- Connects a hand tiller to the steering shaft of a walk-behind lifter.
- Datum: top face of the slotted nut on the shaft; heights go up from there.
- Shaft: 28 mm diameter, ending at 42 mm. It holds a parallel key 8 × 5 × 32 mm, centred at 22 mm high, whose back stands 15.9 mm from the axis.
- Tiller: two 6 mm steel side plates with inner faces 50 mm apart, spanning heights 18 to 74 mm at the shaft.
- Motor cables come up through the hollow shaft. A push-in cable bush for a 28 mm hole, 30 mm deep under its 36 mm flange, must sit above the shaft's end.
- Load: 200 N at the grip, 585 mm from the axis, in both directions, without felt play.
- Rain possible. 200 a year.

The grip load makes 117 N m, and it reverses all day, so any slack at the key would be felt and would grow. I turn the hub from S355, weld it between the tiller plates, then ream the 28 mm bore and broach the keyway, since the welds would distort a finished fit.

The outside is 50 mm, so both plates lie against it. The length is 78 mm: 42 for the shaft, 30 for the cable bush and 6 between them.

The keyway reaches 16 mm from the axis, 0.1 mm beyond the key's back. Two M6 set screws, at 14 and 30 mm high, press on that back and take up the play between bore and shaft. They don't take up play at the key's flanks: at about 4 kN each and a friction of 0.15, they hold 8 kN × 0.15 × (14 + 15.9) mm = 36 N m of the 117. So the keyway's 8 mm width is broached to P9, and the key is picked to fit without slack in hub and shaft. About 9 mm of wall is left there for their threads.

The key's flank carries 117 N m / 14 mm = 8.4 kN on roughly 1.9 × 24 mm. That is 183 MPa, about half of yield.

The model, in build123d:

```python
"""Tiller hub. Stands on the steering nut. A key carries the torque, and two set screws tighten on the key's back."""

from build123d import *

SIDES = (-1, 1)
LEAD_IN = 0.5
PLAY = 0.05  # half the gap between the key's back and the keyway
MAIN_PIN_D = 30
MAIN_BUSH = (MAIN_PIN_D, 34, 26, 42, 2)
HEAD_TUBE_Z1 = 550
SHAFT_TOP_D = 28
KEY, KEY_DEPTH, KEY_Z = (32, 8, 5), 3.1, 596  # DIN 6885-3
KEY_X = SHAFT_TOP_D / 2 - KEY_DEPTH
KEYWAY_X = KEY_X + KEY[2] + 2 * PLAY
STEER_FLOAT = 5
STEER_CAP_T = 10
STEER_NUT_T = 7
STEER_CAP_Z = HEAD_TUBE_Z1 + MAIN_BUSH[4] + STEER_FLOAT
HUB_D, HUB_Z0, HUB_Z1 = 50, STEER_CAP_Z + STEER_CAP_T + STEER_NUT_T, 652
HUB_SCREWS = [KEY_Z - HUB_Z0 + 8 * s for s in SIDES]


def outline(corners):
    """A polygon with its corners rounded."""
    with BuildSketch() as sketch:
        Polygon(*[c[:2] for c in corners], align=None)
        for x, y, *radius in corners:
            if radius:
                fillet(sketch.vertices().sort_by_distance((x, y, 0))[0], radius[0])
    return sketch.sketch


def half_section(profile):
    """Half the section of a turned piece, to revolve about z."""
    return Plane.XZ * outline([(d / 2, *rest) for d, *rest in profile])


def ring_profile(bore, d, z0, z1, edge=LEAD_IN):
    """A sleeve, or a pin if it has no bore, with a lead-in at each edge."""
    outside = [(d - 2 * edge, z0), (d, z0 + edge), (d, z1 - edge), (d - 2 * edge, z1)]
    return outside + ([(bore + 2 * edge, z1), (bore, z1 - edge), (bore, z0 + edge), (bore + 2 * edge, z0)] if bore else [(0, z1), (0, z0)])


def rod(d, a, b, mode=Mode.ADD):
    """A cylinder from a to b on the part that is being built."""
    run = Vector(b) - Vector(a)
    add(Solid.make_cylinder(d / 2, run.length, Plane(a, z_dir=run)), mode=mode)


def bore(d, a, b):
    rod(d, a, b, Mode.SUBTRACT)


def block(x, y, z, edge=0, mode=Mode.ADD):
    """A box over three spans, with its edges rounded, on the part that is being built."""
    box = Solid.make_box(x[1] - x[0], y[1] - y[0], z[1] - z[0], Plane((x[0], y[0], z[0])))
    add(box.fillet(edge, box.edges()) if edge else box, mode=mode)


def span(size):
    return -size / 2, size / 2


with BuildPart() as hub:
    revolve(half_section(ring_profile(SHAFT_TOP_D, HUB_D, 0, HUB_Z1 - HUB_Z0)))
    block((0, KEYWAY_X), span(KEY[1]), (0, HUB_Z1 - HUB_Z0), mode=Mode.SUBTRACT)
    for z in HUB_SCREWS:
        bore(6, (HUB_D, 0, z), (0, 0, z))

result = hub.part
```
